- This part sets out the inner frame of a drone's hull and supports the rim of its battery board. 500 a year.
- Datum: hull centre; z = 0 at the part's underside.
- Six upright ribs, 1.5 mm thick, at 30, 90, 150 degrees and so on. Each has a tab 4 mm long at radius 118 that reaches from z = 0 up to z = 1.5; 0.8 mm radii at its foot make it 5.6 mm long there.
- Six upright wall brackets, 1 mm thick, at 0, 60, 120 degrees and so on, with their inner faces at radius 132. Each drops from above over whatever locates it, with an opening 24 mm wide whose upper corners have 0.8 mm radii.
- Four posts with M3 threads at radius 118, at 45, 135, 225 and 315 degrees.
- The battery board, 246 mm across, lies flat on top at z = 1.5 and carries 55 N. Leg channels help to bear it.
- The space inside radius 110 is for wiring.

One flat ring can hold all twelve uprights at their angles while the glue sets, so the accuracy comes from a single routed outline. It is 1.5 mm phenolic laminate, the height of the rib tabs, which therefore end flush under the board.

The band runs from radius 111 to 125. Its six slots are 7.4 x 1.7 mm: 0.2 mm wider than a rib, and long enough that the rounded ends stay clear of the tab's 5.6 mm foot, with 5.7 mm straight between them. About 3.3 mm of material remains on each side of a slot.

Six tongues reach out to radius 135, through and 2 mm past the brackets. They are 22.2 mm wide, which fits between the rounded corners of the brackets' openings with 0.2 mm of play. Their roots are rounded at 2 mm.

Four 3.4 mm holes let the board's screws pass into the posts, so the same screws clamp board and ring.

CAD program (FreeCAD, mm):

```python
"""Support ring. Sets out the inner frame: its slots take the tabs of the ribs, its tongues the brackets."""

import math
import FreeCAD as App
import Part
from FreeCAD import Vector

AZIMUTHS = [30 + 60 * k for k in range(6)]
TAB_PLAY = 0.2
CLEAR = {2: 2.2, 3: 3.4, 4: 4.5}  # clearance holes by screw size
RIB_T = 1.5
RING_T = 1.5
CORNER_R = 2
NOOK_R = 0.8
TAB_SLOT_L = 7.4
BRACKET_R = 132
BRACKET_WINDOW_W = 24
RING_R, RING_W, RING_TONGUE_L = 118, 14, 3


def sin(angle):
    return math.sin(math.radians(angle))


def cos(angle):
    return math.cos(math.radians(angle))


CORNERS = [(1, 1), (-1, 1), (-1, -1), (1, -1)]
BOARD_SCREWS = [(sx * RING_R * cos(45), sy * RING_R * sin(45)) for sx, sy in CORNERS]

O = Vector(0, 0, 0)
Z = Vector(0, 0, 1)

tongue = BRACKET_WINDOW_W - 2 * NOOK_R - TAB_PLAY
tongue_start = RING_R + RING_TONGUE_L
tongue_box = Part.makeBox(BRACKET_R - RING_R, tongue, RING_T, Vector(tongue_start, -tongue / 2, 0))
tongues = [tongue_box.rotated(O, Z, k * 360 / len(AZIMUTHS)) for k in range(len(AZIMUTHS))]
part = Part.makeCylinder(RING_R + RING_W / 2, RING_T).multiFuse(tongues).removeSplitter()

# upright edges where the tongues leave the ring
roots = [
    e for e in part.Edges
    if e.BoundBox.ZLength > RING_T / 2 and math.hypot(e.CenterOfMass.x, e.CenterOfMass.y) < BRACKET_R
]
part = part.makeFillet(CORNER_R, roots)

# slot for a rib's tab, lengthwise along the radius
r = (RIB_T + TAB_PLAY) / 2
x1 = RING_R - TAB_SLOT_L / 2 + r
x2 = RING_R + TAB_SLOT_L / 2 - r
outline = Part.Wire([
    Part.LineSegment(Vector(x1, -r, 0), Vector(x2, -r, 0)).toShape(),
    Part.Arc(Vector(x2, -r, 0), Vector(x2 + r, 0, 0), Vector(x2, r, 0)).toShape(),
    Part.LineSegment(Vector(x2, r, 0), Vector(x1, r, 0)).toShape(),
    Part.Arc(Vector(x1, r, 0), Vector(x1 - r, 0, 0), Vector(x1, -r, 0)).toShape(),
])
slot = Part.Face(outline).extrude(Vector(0, 0, RING_T))

cuts = [Part.makeCylinder(RING_R - RING_W / 2, RING_T)]
cuts += [slot.rotated(O, Z, azimuth) for azimuth in AZIMUTHS]
cuts += [Part.makeCylinder(CLEAR[3] / 2, RING_T, Vector(x, y, 0)) for x, y in BOARD_SCREWS]
part = part.cut(cuts)

result = part
Part.show(result)
```
